Needed: the outer shell of a microscope objective, 3,000 a year. People hold the objective by it, and it carries the nose with the darkfield optics. Distances run forward from the mounting shoulder.

- Body: male M29 x 0.5 thread from 5.2 to 10 mm, ending in a flat face 26 to 28.4 mm across, the stop. Behind the thread is a 29.1 mm flange.
- The shell must end short of the mounting shoulder.
- Nose: seats at 26.7 mm on a face out to 29.8 mm; its male M28 x 0.5 thread reaches 4.2 mm back from there.
- A light beam 23.5 mm across passes through.
- Turned by hand with up to 500 N mm to fit, and back with up to 450 N mm to remove; neither must loosen it.
- At most 36 mm across.
- Wiped with 70% ethanol; needs a place for a painted colour ring.

The shell is turned from brass tube, which leaves little to bore out, then polished and plated with dark chrome to stand handling and alcohol. Its threads are masked from the plating.

It screws on from the front until an inner rib, 1.2 mm thick with a 26.5 mm bore, meets the body's end. With right-hand threads, the hand that fits the objective also tightens this seat. Removing the objective turns the shell the other way and could leave the body in the microscope, so a spot of thread lock holds the body's thread; it is broken for service.

The outside is 32 mm and the main bore 28.8 mm, a 1.6 mm wall. The rear bore of 29.2 mm slips over the flange and stops 0.9 mm short of the shoulder, so the shoulder seats first. A chamfer there thins the rear lip to 0.2 mm, which needs care in handling.

The front thread runs out over a ramp into the wider bore. A groove 1.4 mm wide and 0.25 mm deep is left for the painted colour ring, and a front taper leads down towards the nose.

The model, in CadQuery:

```python
"""Sleeve. Z is 0 at the mounting shoulder and negative towards the nose."""

import cadquery as cq

OUTER_D = 32
EDGE = 0.2  # chamfer on the outer front edge
DEBURR = 0.1  # on the bare edges that fingers meet
RELIEF_W = 1.2
CLEAR = 0.2  # reliefs and clearance bores, on the diameter
FLANGE_END = -4
BODY_END = -10
SLEEVE_THREAD_D, SLEEVE_THREAD_TOP = 29, FLANGE_END - RELIEF_W  # M29 x 0.5
SLEEVE_BORE_D = SLEEVE_THREAD_D + CLEAR
BEVEL_D, BEVEL_TOP, BEVEL_FOOT = 29.6, -0.9, -2.5
GROOVE_D, GROOVE_TOP, GROOVE_FOOT = 31.5, -20.2, -21.6
TAPER_D, TAPER_TOP, TAPER_FOOT = 31, -24.4, -26.5
SLEEVE_END = TAPER_FOOT - EDGE
RIB_D, RIB_FOOT = 26.5, BODY_END - 1.2  # the rib that stops on the body
NOSE_THREAD_D, NOSE_THREAD_L = 28, 4.2  # M28 x 0.5
HOLLOW_D, RAMP_L = 28.8, 1  # that thread runs out over a ramp into a wider bore


def turned(outside, inside):
    """A turned piece: both contours as (diameter, height), from the front to the rear."""
    points = [(d / 2, z) for d, z in outside + inside[::-1]]
    return cq.Workplane("XZ").polyline(points).close().revolve(360, (0, 0, 0), (0, 1, 0))


nose_thread, relief = SLEEVE_END + NOSE_THREAD_L, BODY_END + RELIEF_W
outside = [
    (TAPER_D - 2 * EDGE, SLEEVE_END), (TAPER_D, TAPER_FOOT), (OUTER_D, TAPER_TOP),
    (OUTER_D, GROOVE_FOOT - DEBURR), (OUTER_D - 2 * DEBURR, GROOVE_FOOT), (GROOVE_D, GROOVE_FOOT),
    (GROOVE_D, GROOVE_TOP), (OUTER_D - 2 * DEBURR, GROOVE_TOP), (OUTER_D, GROOVE_TOP + DEBURR),
    (OUTER_D, BEVEL_FOOT), (BEVEL_D, BEVEL_TOP)]
inside = [
    (NOSE_THREAD_D, SLEEVE_END), (NOSE_THREAD_D, nose_thread), (HOLLOW_D, nose_thread + RAMP_L),
    (HOLLOW_D, RIB_FOOT), (RIB_D, RIB_FOOT), (RIB_D, BODY_END), (SLEEVE_BORE_D, BODY_END), (SLEEVE_BORE_D, relief),
    (SLEEVE_THREAD_D, relief), (SLEEVE_THREAD_D, SLEEVE_THREAD_TOP), (SLEEVE_BORE_D, SLEEVE_THREAD_TOP + CLEAR / 2), (SLEEVE_BORE_D, BEVEL_TOP)]

result = turned(outside, inside)
```
